Each lifting chain of a truck mast ends on a bracket welded to the fixed outer rail. Design that bracket; 400 a year, left and right.

The chain's axis is the datum, x forward and y outboard. The chain pulls straight up with 9.7 kN through an M16 anchor with a nut above and below. The rail's rear face is at x 160, from y 67 to 111, and its outer side is the plane y 111, running forward from there.

Moving mast parts pass vertically at x 107-160, out to y 64. A hose runs beside the chain with its surface at y -24. A 64 mm cylinder stands at (235, 177). An upright 15 mm stiffener, welded to the rail, will stand on your bracket at y 111-126 from x -20 to 195. A hose guide's arm is welded below it at x 20-30, y 32-92.

The chain hangs 160 mm behind the rail, and moving parts fill the straight way between them. So the bracket goes round: a flat hook of 25 mm S355, laser-cut and drilled. Turned over, the same piece fits the other side.

The arm from the chain runs outboard, then forward to the rail. It is welded to the rail's rear face and along 35 mm of its side. The inner edge at y 73 clears the passing parts by 9 mm. The tip ends at y -22, only 2 mm from the hose, so that hose must be held by its guide.

Where the arm leaves the corner it is 95 mm wide. The chain's lever there is 73 mm, so 9,700 x 73 / 9,900 = 72 MPa. The longer part toward the rail is narrower and relies on the stiffener above it. The outer corner has a radius of only 30 mm, so that the stiffener's rear end stands wholly on the plate, with almost 7 mm left round it for the weld. A 70 mm radius would cut the plate away there: 16 mm of the stiffener's outer edge would overhang, with nothing to weld to. The 17.5 mm hole gives the M16 anchor room to align.

The model, in CadQuery:

```python
"""Anchor bracket. Drawn from the truck's origin: the chain's axis, the brief's datum, stands at x 945, y 273; the underside is at z 0."""

import cadquery as cq

RAIL_W = 150
MAST_X = 1180
MAST_BACK = MAST_X - RAIL_W / 2
OUTER_Y = 384  # outer face of the web
THICK = 25
SHEAVE = (1015, 3040)
SHEAVE_R = 70
CHAIN_Y = 273
CLEAR = {3: 3.4, 4: 4.5, 5: 5.5, 6: 6.6, 8: 9, 10: 11, 12: 13.5, 16: 17.5}

ANCHOR_X = SHEAVE[0] - SHEAVE_R

tip, out = CHAIN_Y - 22, OUTER_Y + 24

result = (
    cq.Workplane("XY")
    .polyline([(1140, OUTER_Y), (1140, out), (905, out), (905, tip), (1000, tip), (1000, 346), (MAST_BACK, 346), (MAST_BACK, OUTER_Y)])
    .close()
    .extrude(THICK)
    # the outer corner's radius of 30 leaves plate under the stiffener's rear end
    .edges("|Z and <X and >Y")
    .fillet(30)
    .edges("|Z")
    .edges(cq.selectors.BoxSelector((904, tip - 1, 0), (1001, 347, THICK)))
    .fillet(20)
    .faces(">Z")
    .workplane(origin=(ANCHOR_X, CHAIN_Y, THICK))
    .hole(CLEAR[16])
)
```
